In a robot's wrist, a 15 mm shaft carries a ball bearing and a keyed gear wheel, pressed on one after the other. This part keeps them apart: the bearing's inner ring, about 21 mm across, and the wheel's hub face must end up 29.5 mm from each other. It turns with the shaft in grease, passes up to 2 kN of gear thrust, and must go on by hand. The length sets the position of the gear mesh. Sixty are needed a year.

Length is what matters here, so the piece is a plain sleeve of C45, turned and faced at both ends to 29.5 mm. Steel keeps that length under load and under the press that drives the wheel on.

The 15.2 mm bore slides over the shaft by hand, yet holds the sleeve close enough to its axis.

The outside is 18 mm. It stays within the bearing's inner ring, so it cannot rub on the cage or on the outer ring. The wall of 1.4 mm has a section of 73 mm², and 2 kN of thrust gives 27 MPa.

It needs no key, since it is held between ring and hub. It runs in grease, so a film of oil protects it until assembly.

The part in build123d (millimetres):

```python
"""Idler spacer: a plain sleeve about z that stands on z = 0."""

import math
from build123d import *

IDLER_BEARING = (15, 35, 11)
IDLER_AT = 56
J6_WHEEL_AT = 96.5


def outline(points):
    """A face through (x, y) or (x, y, corner radius)."""
    corners, path = [Vector(*p[:2]) for p in points], []
    for k, here in enumerate(corners):
        a, b = (corners[k - 1] - here).normalized(), (corners[(k + 1) % len(corners)] - here).normalized()
        r, angle = points[k][2] if len(points[k]) > 2 else 0, math.radians(a.get_angle(b)) / 2
        path.append((here + a * (r / math.tan(angle)), here + (a + b).normalized() * (r / math.sin(angle) - r), here + b * (r / math.tan(angle))) if r else (here,))
    arcs = [Edge.make_three_point_arc(*p) for p in path if len(p) == 3]
    lines = [Edge.make_line(p[-1], q[0]) for p, q in zip(path, path[1:] + path[:1]) if (p[-1] - q[0]).length > 1e-6]
    face = Face(Wire(arcs + lines))
    return face if face.normal_at().Z > 0 else -face


def half(points):
    """The half section of a round piece about z, through (diameter, z), (diameter, z, chamfer) or (diameter, z, -radius)."""
    corners, path = [Vector(p[0] / 2, p[1]) for p in points], []
    for k, here in enumerate(corners):
        edge = points[k][2] if len(points[k]) > 2 else 0
        ends = [here + (other - here).normalized() * edge for other in (corners[k - 1], corners[(k + 1) % len(corners)])]
        path += [(end.X, end.Y) for end in ends] if edge > 0 else [(here.X, here.Y, -edge)]
    return Plane.XZ * outline(path)


d = 18
length = J6_WHEEL_AT - IDLER_AT - IDLER_BEARING[2]
bore = IDLER_BEARING[0] + 0.2
edge = 0

with BuildPart() as piece:
    revolve(half([(bore, 0), (d, 0, edge), (d, length, edge), (bore, length)]), Axis.Z)

result = piece.part
```
